Two heavy battery leads cross a drone's interior to solder joints on a circuit board. Vibration would work those joints loose, so I want the leads held 35 mm before they reach them.

The leads are 6.5 mm across, run side by side at x = ±9 mm, and lie 27.5 mm above the floor plate. They are already soldered when they are laid in, so they can't be threaded through anything, and they must come out again for service.

The floor is 3 mm thick, with 3.4 mm holes at x = ±9 mm directly under the leads. M3 x 8 screws come up from below. The plate above is 45 mm over the floor. We make 60 aircraft a year, with no money for moulds.

The leads have to go in sideways, so each gets a round seat of its own 6.5 mm size with a mouth only 5 mm wide above it. The lead's soft jacket squeezes through, and the lips then hold it down.

PA12 printed from powder suits this: it is tough, and 60 a year need no tool.

The body is a plain upright block, 30 mm wide, 8 mm thick and 31.5 mm high, which leaves 2.75 mm outside each lead. A slot-shaped window, 22 x 12 mm, takes out the middle, where there's little load. About 3 mm of material remains between it and the seats, and as much above the screw holes.

Those holes are 4 mm across and 7 mm deep, for melted-in M3 inserts 4 mm long. The screws reach 5 mm above the floor, so their tips have room.

The part in CadQuery (millimetres):

```python
"""Lead clip. The two battery leads snap into it, so that they don't shake their solder joints."""

import cadquery as cq

LOWER_Z = 364
LOWER_T = 3
DECK_Z = LOWER_Z + LOWER_T
MAIN_PAD = (9, 49)
MAIN_LEAD_D, MAIN_LEAD_Z, CLIP_Y, CLIP = 6.5, 394.5, 84, (30, 8)
INSERT_L = 4
CLIP_SCREWS = [(k * MAIN_PAD[0], CLIP_Y) for k in (-1, 1)]

eye = MAIN_LEAD_Z - DECK_Z
clip = (
    cq.Workplane("XZ")
    .moveTo(0, eye / 2 + 2)
    .rect(CLIP[0], eye + 4)
    .extrude(CLIP[1] / 2, both=True)
    .pushPoints([(k * MAIN_PAD[0], eye) for k in (-1, 1)])
    .circle(MAIN_LEAD_D / 2)
    .extrude(CLIP[1], both=True, combine="cut")
    .pushPoints([(k * MAIN_PAD[0], eye + MAIN_LEAD_D / 2) for k in (-1, 1)])
    .rect(MAIN_LEAD_D - 1.5, MAIN_LEAD_D)
    .extrude(CLIP[1], both=True, combine="cut")
    .moveTo(0, eye / 2 + 2)
    .slot2D(CLIP[0] - 8, 12)
    .extrude(CLIP[1], both=True, combine="cut")
)
inserts = (
    cq.Workplane("XY")
    .pushPoints([(x, 0) for x, _ in CLIP_SCREWS])
    .circle(2)
    .extrude(INSERT_L + 3)
)

result = clip.cut(inserts)
```
